This part carries a pair of drone motors out from the arm's hinge, and their wires run inside it.

- Datum: the hinge pivot, measured outward along the arm.
- Inner seat: a 30.3 mm bore from 10 to 52 mm, with an M4 bolt crossing vertically at 40 mm.
- Outer seat: a 30.3 mm bore from 298 to 332 mm, with an M4 bolt crossing vertically at 315 mm.
- Both seats are also glued.
- Load: 130 N upward at 370 mm, with both rotors at full thrust.
- Two 6 mm leads and one of 3 mm must pass beside the bolts.
- Every gram counts against the hose that the drone can lift. The shop can't lay up composites.
- Outdoors, in detergent spray; 600 a year.

The seats settle the outside and the length: 30 mm and 322 mm. Material and wall are left to choose. Bought carbon tube would save mass at a higher price, so I take drawn 6061, sawn, cross-drilled in a jig and anodised.

A 1 mm wall is enough. The worst section is at the inner bolt, whose holes lie in the most stressed fibres. The moment there is 130 × 330 = 42.9 N m. With the holes taken out, the section modulus is about 520 mm³, which gives 82 MPa, about a third of the alloy's yield. From the socket's mouth to the rotor axis the arm bends about 2 mm.

The tube weighs 79 g. Its 28 mm bore leaves room for a 6 mm lead on each side of a 4 mm bolt. The holes are 4.2 mm. So thin a wall is easily crushed, so the bolts are only snugged and the glue carries the joint.

CAD program (CadQuery, mm):

```python
"""Arm tube. Z runs outward along the arm from the tube's inner end, 10 mm from the hinge pivot, and Y is up."""

import cadquery as cq

ARM_LENGTH = 370  # fold pivot to rotor axis
TUBE_D, TUBE_WALL, TUBE_START = 30, 1, 10
CROSS_HOLE = 4.2
SOCKET_BOLT_X = 40
POD_D = 76
POD_BOLT_X = -55

ARM_TUBE_L = ARM_LENGTH - POD_D / 2 - TUBE_START
ARM_TUBE_HOLES = (SOCKET_BOLT_X - TUBE_START, ARM_LENGTH + POD_BOLT_X - TUBE_START)

body = (
    cq.Workplane("XY")
    .circle(TUBE_D / 2)
    .circle(TUBE_D / 2 - TUBE_WALL)
    .extrude(ARM_TUBE_L)
)

cross_holes = (
    cq.Workplane("XZ")
    .pushPoints([(0, z) for z in ARM_TUBE_HOLES])
    .circle(CROSS_HOLE / 2)
    .extrude(TUBE_D, both=True)
)

result = body.cut(cross_holes)
```
